Both copper stems of a vacuum interrupter need a durable M12 connection, and one part is to serve either end, 12,000 a year; it goes through the vacuum brazing furnace with the stem, which leaves the copper soft. The moving stem, 25 mm across, is bored 16 mm wide and 21.5 mm deep from its end face; an M12 drive stud reaches 20 mm into it and pushes with 2,400 N, and the stud's lock nut needs a hard seat 6 mm outside that face, within the 26 mm hole of a current link. The fixed stem's head is counterbored 20.5 mm wide and 6.5 mm deep, then bored 16 mm wide to a depth of 28 mm; there an M12 bolt reaches 22 mm below the face and pulls a bracket against it, and that copper face must carry the 630 A undisturbed.

The thread has to survive in a stem that the furnace has softened, so I put it in stainless steel, turned and tapped from bar, and braze it in. The shank is 15.9 mm across and 21 mm long, and M12 runs through the whole 27 mm.

A collar 20 mm across and 6 mm thick does a different job at each end. On the moving stem it stands outside, level with the link's far face, so the lock nut bears on steel and squeezes no current joint. The nut's pull runs from collar to thread inside the insert and doesn't load the braze. The drive's push spreads over the collar's ring: 2,400 N / 113 mm² = 21 MPa on the copper.

In the fixed stem the collar lies 0.5 mm below the face, so the bracket meets copper only. The bolt's pull goes into the brazed shank, about π × 16 × 21 = 1,050 mm².

CAD program (CadQuery, mm):

```python
"""Stem insert."""

import cadquery as cq

INSERT_D, INSERT_L, INSERT_COLLAR = 16, 21, (20, 6)

collar, height = INSERT_COLLAR
bore, edge = 12, 0.5

result = (
    cq.Workplane("XY", origin=(0, 0, -height))
    .circle(collar / 2)
    .extrude(height)
    .faces(">Z")
    .workplane()
    .circle((INSERT_D - 0.1) / 2)
    .extrude(INSERT_L)
    .faces("<Z or >Z")
    .edges()
    .chamfer(edge)
    .faces(">Z")
    .workplane()
    .hole(bore)
)
```
